On a loader attachment, two hoses in a 36 mm sleeve must be held high at one side on their way to the tractor. As the loader tilts they tug, so their support has to give way and come back.

It mounts on the outer face of an upright side plate, on two M8 screws 40 mm apart on a level line. A flat clamp plate under the screw heads presses it against the side plate. Datum is the screws' line: the side plate's sloping top edge is 35 to 45 mm above it, and the hoses should pass about 500 mm above it, over the plate or just inboard. Hose couplers measure 27 mm across flats and must pass through whatever holds the hoses.

Reckon with 100 N sideways at the hoses, in all weathers. One per product, 1,000 a year.

A single bent wire can be foot, spring and hose loop at once. At the clamp, 100 N gives 100 × 514 / 98 = 524 MPa in 10 mm wire. Mild steel would stay bent, so this is spring steel, bent soft, then oil quenched and tempered to 45 HRC.

The foot is a closed eye round both screws. Its two straight runs are 10 mm apart inside, so the 8 mm screws pass between them and the wire cannot pull out sideways.

A 166 mm riser lifts the spring above the plate's top edge. There one full coil of 34 mm radius turns inward over the plate and lets the mast sway.

The 318 mm mast ends in a pigtail of one and a quarter turns. It is 74 mm wide inside, enough for the sleeve and for the couplers to pass end on.

The model, in OpenSCAD:

```openscad
/*
Hanger.

The wire's centreline starts 10 mm above the screws' line, over one screw. Up is -X, the screws' line runs along Z
(at x = 10, with the screws at z = 0 and 40), and +Y points inward over the side plate.
*/

$fn = 96;

SIDE_HOLE_PITCH = 40;
HANGER_D = 10;
HANGER_L = 318;
HANGER_LEAN = 2;
COIL_R = 34;
COIL_TURN = 30;
COIL_TWIST = 12;
COIL_KNEE_R = 15;
LOOP_R = 42;
LOOP_TWIST = 6;
LOOP_TURN = -52;
FOOT_R = 10;
FOOT_LEAN = 4;
RISER_L = 166;
HANGER_MOVES = [
    ["FEED", SIDE_HOLE_PITCH], ["BEND", 180, FOOT_R], ["FEED", SIDE_HOLE_PITCH], ["BEND", 90 - FOOT_LEAN, FOOT_R],
    ["FEED", RISER_L], ["TURN", COIL_TURN], ["BEND", 90 + FOOT_LEAN, COIL_KNEE_R],
    ["TURN", 90], ["BEND", 180, COIL_R], ["TURN", COIL_TWIST], ["BEND", 180, COIL_R], ["TURN", 90 + COIL_TWIST],
    ["BEND", 90 - HANGER_LEAN, COIL_KNEE_R], ["FEED", HANGER_L], ["TURN", LOOP_TURN], ["BEND", 90, LOOP_R],
    ["TURN", LOOP_TWIST], ["BEND", 180, LOOP_R], ["TURN", 2 * LOOP_TWIST], ["BEND", 180, LOOP_R]
];
BEND_STEP = 2.5;  // degrees of bend per facet

// Unit vector a swung by angle degrees towards the perpendicular unit vector b.
function swing(a, b, angle) = a * cos(angle) + b * sin(angle);

// A station on the wire is [at, way, toward, roll]; roll is the sum of the turns so far.
// This is the station after the given fraction of a move.
function advance(station, move, fraction = 1) =
    let (at = station[0], way = station[1], toward = station[2], roll = station[3],
         amount = move[1] * fraction)
    move[0] == "FEED" ? [at + way * amount, way, toward, roll] :
    move[0] == "TURN" ? [at, way, swing(toward, cross(way, toward), amount), roll + amount] :
    let (centre = at + toward * move[2], inward = swing(toward, -way, amount))
    [centre - inward * move[2], swing(way, toward, amount), inward, roll];

// All stations that the moves from number i on add to the wire.
function stations(moves, station, i = 0) =
    i == len(moves) ? [] :
    let (move = moves[i],
         steps = move[0] == "BEND" ? ceil(move[1] / BEND_STEP) : 1)
    concat(
        [if (move[0] != "TURN") for (k = [1:steps]) advance(station, move, k / steps)],
        stations(moves, advance(station, move), i + 1)
    );

// Points of the wire's round section; taking off the roll keeps the skin free of twist.
function section(station, r) =
    let (side = cross(station[1], station[2]))
    [for (j = [0:$fn - 1])
        station[0] + r * swing(station[2], side, j * 360 / $fn - station[3])];

module wire(d, moves) {
    start = [[0, 0, 0], [0, 0, 1], [1, 0, 0], 0];
    path = concat([start], stations(moves, start));
    n = $fn;
    last = (len(path) - 1) * n;

    polyhedron(
        points = [for (station = path) each section(station, d / 2)],
        faces = concat(
            [[for (j = [0:n - 1]) j]],
            [for (i = [0:len(path) - 2], j = [0:n - 1])
                let (a = i * n + j, b = i * n + (j + 1) % n)
                each [[a, a + n, b + n], [a, b + n, b]]],
            [[for (j = [n - 1:-1:0]) last + j]]
        ),
        convexity = 10
    );
}

wire(HANGER_D, HANGER_MOVES);
```
